A robot's cutting head moves up and down on two fixed posts. This part guides it and holds its height drive. Datum: midway between the posts, on the head's base plate; y runs aft, z up.

- Posts: 15.95 mm, at x = ±34, y = 0. Flanged bushes, 18 mm outside and 11 mm long, enter from above and below.
- Fixed rack: 11.94 mm rod at x = 13.5, y = 14.
- Pinion: axis x = 0, z = 58, fore and aft; 19 mm over the teeth, which lie at y = 7 to 17. Its shaft leaves forward in a 12 mm bush, behind a 15 mm spring.
- Locking pin: 4 mm, 17 mm above the pinion's axis.
- Base plate: M5 screws at (±12, −3) and (−10, 15).
- Cable clip: on the rear face, with an M4 screw at x = 0, z = 10.
- Motor housings: 45 mm across at x = ±65, y = 28, up to z = 49; above them 32 mm motors.
- Load: 180 N aft, 16 mm below the plate, up to 135 mm off centre.
- 100 a year.

The motors give the shape: a T. A 43 mm wide stem rises between their housings, and above these a 94 mm wide head reaches out to the posts. It is milled from 6061 flat bar and is 37 mm deep, which leaves at least 4 mm of wall round the bush bores.

The head is 29 mm high, so each post runs in two bushes 18 mm apart between centres. A corner hit puts 180/2 + 180 × 135/68 = 450 N on the near post and about 8 N·m of pitching. The worst bush takes 225 + 8/0.018 = 670 N, under 4 MPa.

Both post bores and the rack's bore are made in one set-up, so they stay parallel. The rack's bore is 12.7 mm and clears it all round, since a third guide would bind. A 20 mm pocket from behind takes the pinion and opens into that bore, where the teeth mesh. A 16 mm recess in front seats the spring.

The model, in CadQuery:

```python
"""Head slider. The brief's datum lies at (0, -141, 93) here; the axes point the same ways."""

import cadquery as cq

PITCH = {3: 0.5, 4: 0.7, 5: 0.8, 6: 1, 8: 1.25}
UP, FORE = (0, 0, 1), (0, -1, 0)
SIDES = (1, -1)

COWL_Z = 93
POST_X = 34
POST_Y = -141
SLIDER_TOP, SLIDER_UNDER, SLIDER_HALF, STEM_HALF, SLIDER_FRONT, SLIDER_BACK = 180, 151, 47, 21.5, -154, -117
SLIDER_SCREWS = [(12, -144), (-12, -144), (-10, -126)]
DIAL_Z = 151
MODULE = 1
PINION_TEETH = 17
PINION_R = MODULE * PINION_TEETH / 2
RACK_BORE = 12.7
RACK_Y = -127
RACK_X = PINION_R + 5
PINION_BACK = RACK_Y + 3
PINION_W = 10
POCKET_D = 20
INDEX_R = 17
INDEX_PIN = 4
SPRING_D = 15
SPRING_SEAT = 8
HEAD_CLIP = (0, 114)
LARGE_CLIP = 6
SMALL_CLIP = 3
CLIP_REACH = {d: 8 + d / 2 for d in (LARGE_CLIP, SMALL_CLIP)}


def tapped(at, along, d, depth):
    """What drill and tap take away. A blind thread has two pitches of core hole under it."""
    core, floor = d - PITCH[d], depth + 2 * PITCH[d]
    tip = floor + 0.3 * core
    cutter = (
        cq.Workplane("XZ")
        .polyline([(0, -1), (d / 2, -1), (d / 2, depth), (core / 2, depth), (core / 2, floor), (0.1, tip), (0, tip)])
        .close()
        .revolve(360, (0, 0, 0), (0, 1, 0))
    )
    place = cq.Plane(origin=at, xDir=(1, 0, 0), normal=along).location
    return cq.Workplane(obj=cutter.val().moved(place))


POCKET_DEPTH = SLIDER_BACK - PINION_BACK + PINION_W + 1

back = cq.Workplane("XZ", origin=(0, SLIDER_BACK, 0))
front = cq.Workplane("XZ", origin=(0, SLIDER_FRONT, 0))
top = cq.Workplane("XY", origin=(0, 0, SLIDER_TOP))
thickness = SLIDER_BACK - SLIDER_FRONT

stem = (
    back.center(0, (COWL_Z + SLIDER_UNDER) / 2)
    .rect(2 * STEM_HALF, SLIDER_UNDER - COWL_Z)
    .extrude(thickness)
    .edges("|Y and <Z")
    .fillet(1)
)
head = (
    back.center(0, (SLIDER_UNDER + SLIDER_TOP) / 2)
    .rect(2 * SLIDER_HALF, SLIDER_TOP - SLIDER_UNDER)
    .extrude(thickness)
    .edges("|Y")
    .fillet(1)
)

slider = (
    stem.union(head)
    .cut(back.moveTo(0, DIAL_Z).circle(POCKET_D / 2).extrude(POCKET_DEPTH))
    .cut(top.pushPoints([(s * POST_X, POST_Y) for s in SIDES]).circle(18 / 2).extrude(SLIDER_UNDER - SLIDER_TOP))
    .cut(top.moveTo(RACK_X, RACK_Y).circle(RACK_BORE / 2).extrude(COWL_Z - SLIDER_TOP))
    .cut(front.moveTo(0, DIAL_Z).circle(12 / 2).extrude(-(PINION_BACK - PINION_W - SLIDER_FRONT)))
    .cut(front.moveTo(0, DIAL_Z).circle((SPRING_D + 1) / 2).extrude(-SPRING_SEAT))
    .cut(back.moveTo(0, DIAL_Z + INDEX_R).circle((INDEX_PIN - 0.02) / 2).extrude(thickness))
)

for x, y in SLIDER_SCREWS:
    slider = slider.cut(tapped((x, y, COWL_Z), UP, 5, 11))
slider = slider.cut(tapped((HEAD_CLIP[0], SLIDER_BACK, HEAD_CLIP[1] - CLIP_REACH[LARGE_CLIP]), FORE, 4, 7))

result = slider
```
